- Joins a robot's wheel to its gearhead's shaft. 400 a year.
- Datum: the shaft's shoulder, distances outward.
- Shaft: 22 mm, 36 long, M8 thread in its end. Its 6 mm key is 28 long with round ends and stands 2.5 mm proud.
- A steel washer, 32 mm across and 6 thick, with an M8 screw pulls the part onto the shoulder.
- Wheel: steel disc from 38 to 42 mm, 84 mm centre hole, four M10 screws on a 110 mm circle, with 16 mm nuts behind.
- A flat cap, 83 mm across, closes the outer end with four M4 screws on a 50 mm circle.
- Gearhead: 80 mm round, ending at -4 mm. Its 60 mm nose ends at -1 mm; the shaft seal there needs shielding from mud and spray.
- Loads: 40 N m, 80 peak; 560 N down and 450 N sideways at the tyre, radius 197 mm.

The key sets the material. At 80 N m it presses on 2.5 x 22 mm with 80 / 0.011 / 55 = 132 MPa, in both directions. 7075-T6 takes this with a wide margin and stays light.

The hub is turned from bar. Bore and spigot are cut in one chucking, so the wheel runs true. The 83.8 mm spigot centres the rim, and an 8 mm flange, 130 mm across, takes the four M10 screws.

The bore is 36.5 mm long, 0.5 mm more than the shaft. The screw therefore clamps the hub on the shoulder, not the washer on the shaft's end. A 32.5 mm recess sinks the washer below the cap.

A 3 mm skirt reaches back to 1 mm from the gearhead and shields its seal. Eight 3 mm holes let water out, and a shallow groove runs round outside. The deep pocket between skirt and 40 mm boss saves weight. The keyway is broached right through.

The part in FreeCAD (millimetres):

```python
"""Hub. Keyed on the gearhead's shaft. Its spigot centres the rim; its skirt shields the shaft seal, and drains through a ring of holes.

z runs outward along the axle; the shaft's shoulder is at z = 93.
"""

import math
import FreeCAD as App
import Part
from FreeCAD import Vector

DECK_W = 384
TRACK = 646
SHEET = 2
INNER_X = DECK_W / 2 - SHEET
CLEAR = {3: 3.4, 4: 4.5, 5: 5.5, 6: 6.6, 8: 9, 10: 10.5}  # clearance holes
CHAMFER = 0.5
ROUND_D = 80
ROUND_END_Z = 89
AXLE_D = 22
AXLE_Z0 = 93
AXLE_L = 36
KEY_W = 6
KEY_HUB_DEEP = 2.8
HUB_Z, SKIRT_BORE, FLANGE_D, FLANGE_T, HUB_SPIGOT_D, HUB_END_Z = ROUND_END_Z + 1, 74, 130, 8, 84, 136
DRAIN_Z, DRAIN_D, DRAINS, DRIP_Z, DRIP_W, DRIP_DEEP = 98, 3, 8, 104, 2, 1  # the holes and the groove round the hub's skirt
BOSS_D, POCKET_Z, POCKET_R = 40, 122, 2
WASHER_D = 32
WASHER_Z = AXLE_Z0 + AXLE_L + 0.5  # the shaft ends short, so that the screw clamps the hub on its shoulder
CAP_CIRCLE = 50
CAP_TAP_L = 8.5
CAP_DRILL_L = 11
CROSS = ((1, 0), (0, 1), (-1, 0), (0, -1))
CAP_SCREWS = [(CAP_CIRCLE / 2 * a, CAP_CIRCLE / 2 * b) for a, b in CROSS]
WHEEL_Z = TRACK / 2 - INNER_X
RIM_T = 2
WHEEL_CIRCLE = 110
WHEEL_BOLTS = [(WHEEL_CIRCLE / 2 * a, WHEEL_CIRCLE / 2 * b) for a, b in CROSS]
FLANGE_Z = WHEEL_Z - RIM_T - FLANGE_T


def broken(corners):
    """A profile of (r, z) corners; a third number chamfers that corner."""
    points = []
    for k, (r, z, *size) in enumerate(corners):
        for other in (corners[k - 1], corners[(k + 1) % len(corners)]) if size else ():
            step = size[0] / math.dist((r, z), other[:2])
            points.append((r + (other[0] - r) * step, z + (other[1] - z) * step))
        if not size:
            points.append((r, z))
    return points


def half_section(corners):
    """The face that is revolved about z."""
    points = [Vector(r, 0, z) for r, z in broken(corners)]
    return Part.Face(Part.makePolygon(points + points[:1]))


RECESS_D = WASHER_D + 0.5
HUB_PROFILE = [
    (SKIRT_BORE / 2, HUB_Z, CHAMFER), (ROUND_D / 2, HUB_Z, CHAMFER),
    (ROUND_D / 2, DRIP_Z), (ROUND_D / 2 - DRIP_DEEP, DRIP_Z), (ROUND_D / 2 - DRIP_DEEP, DRIP_Z + DRIP_W), (ROUND_D / 2, DRIP_Z + DRIP_W),
    (ROUND_D / 2, FLANGE_Z), (FLANGE_D / 2, FLANGE_Z, 1), (FLANGE_D / 2, FLANGE_Z + FLANGE_T, 1),
    (HUB_SPIGOT_D / 2 - 0.1, FLANGE_Z + FLANGE_T), (HUB_SPIGOT_D / 2 - 0.1, HUB_END_Z, 1), (RECESS_D / 2, HUB_END_Z, CHAMFER), (RECESS_D / 2, WASHER_Z),
    (AXLE_D / 2, WASHER_Z, CHAMFER), (AXLE_D / 2, AXLE_Z0, 1),
    (BOSS_D / 2, AXLE_Z0), (BOSS_D / 2, POCKET_Z), (SKIRT_BORE / 2, POCKET_Z)]

hub = half_section(HUB_PROFILE).revolve(Vector(0, 0, 0), Vector(0, 0, 1), 360)

# the two circles at the pocket's floor
pocket_edges = [e for e in hub.Edges if all(abs(v.Z - POCKET_Z) < 1e-4 for v in e.Vertexes)]
hub = hub.makeFillet(POCKET_R, pocket_edges)

# keyway
hub = hub.cut(Part.makeBox(AXLE_D / 2 + KEY_HUB_DEEP, KEY_W, WASHER_Z - AXLE_Z0, Vector(0, -KEY_W / 2, AXLE_Z0)))

drain_l = 2 * (ROUND_D - SKIRT_BORE)
for k in range(DRAINS):
    angle = 2 * math.pi * k / DRAINS
    out = Vector(math.cos(angle), math.sin(angle), 0)
    start = out * (ROUND_D / 2 - drain_l / 2) + Vector(0, 0, DRAIN_Z)
    hub = hub.cut(Part.makeCylinder(DRAIN_D / 2, drain_l, start, out))

for x, y in CAP_SCREWS:
    hub = hub.cut(Part.makeCylinder(2, CAP_TAP_L, Vector(x, y, HUB_END_Z - CAP_TAP_L)))  # M4
    hub = hub.cut(Part.makeCylinder(1.65, CAP_DRILL_L, Vector(x, y, HUB_END_Z - CAP_DRILL_L)))

for x, y in WHEEL_BOLTS:
    hub = hub.cut(Part.makeCylinder(CLEAR[10] / 2, FLANGE_T, Vector(x, y, FLANGE_Z)))

result = hub
Part.show(result)
```
